Containers are lowered between leaning guides on a port vehicle, and each guide needs a side support at both ends. Take x outward from the vehicle's centreline and height from the deck.

The guide's face plate has its rear surface at x = 1,263, upright to a height of 104, then leaning out toward x = 1,392 at 342. Its bend has an inside radius of 25. A wear sheet folds over the top with its underside at 342 and an inside radius of 40. A base plate 15 thick lies on the deck from x = 1,263 to 1,430 and meets your part with its end. Stay inside x = 1,440.

A swinging box may push outward on each support with 10 kN at a height of 300. Outdoors, salt air. Volume: 640 a year.

The push tries to fold the guide outward, so the support should be a web standing in the plane of the force. I cut it by laser from 12 mm S355 plate, which welds to both the face plate and the base.

The outline follows the face plate's rear, with 25 mm radii at the knee and the top so that it clears the bends. The foot stands on the deck over the full 167 mm from x = 1,263 to 1,430, and the end of the base plate is welded against it.

A three-cornered window with 18 mm radii takes out weight and leaves a 28 mm strip along the outer edge. At the window's foot the bending moment is 10 kN × 0.23 m = 2.3 kNm. Carried by two legs about 140 mm apart, that puts 16 kN in the strip, or 48 MPa on average.

The model, in CadQuery:

```python
"""Guide cheek. z is measured from the ground; the deck, from which the brief takes its heights, lies at z = 2300."""

import math

import cadquery as cq

DECK_Z = 2300
REACH = 1430
GUIDE_X, GUIDE_KNEE, GUIDE_TOP_X, GUIDE_Z = 1240, 2410, 1370, 2650
WEAR_T = 8
BACK_T = 15
BACK_R = 25
CHEEK_T = 12

RAMP_L = math.hypot(GUIDE_TOP_X - GUIDE_X, GUIDE_Z - GUIDE_KNEE)
RAMP_WAY = ((GUIDE_TOP_X - GUIDE_X) / RAMP_L, (GUIDE_Z - GUIDE_KNEE) / RAMP_L)  # x and z, up the slope


def behind_ramp(depth, z=None):
    """The point that lies so deep behind the ramp's slope at height z, or at its knee."""
    way_x, way_z = RAMP_WAY
    if z is None:
        return GUIDE_X + depth, GUIDE_KNEE - depth * (1 - way_z) / way_x
    return GUIDE_X + (depth + way_x * (z - GUIDE_KNEE)) / way_z, z


def guide_web(foot):
    depth = WEAR_T + BACK_T
    return (
        cq.Workplane("XZ")
        .polyline([(GUIDE_X + depth, foot), (REACH, foot), (REACH, GUIDE_Z - WEAR_T), behind_ramp(depth, GUIDE_Z - WEAR_T), behind_ramp(depth)])
        .close()
        .extrude(CHEEK_T / 2, both=True)
        .edges("|Y")
        .filter(lambda e: e.Center().z > DECK_Z + 50 and e.Center().x < REACH - 1)
        .fillet(BACK_R)
    )


window = (
    cq.Workplane("XZ")
    .polyline([(1280, 2370), (1402, 2370), (1402, 2620)])
    .close()
    .extrude(CHEEK_T, both=True)
    .edges("|Y")
    .fillet(18)
)

result = guide_web(DECK_Z).cut(window)
```
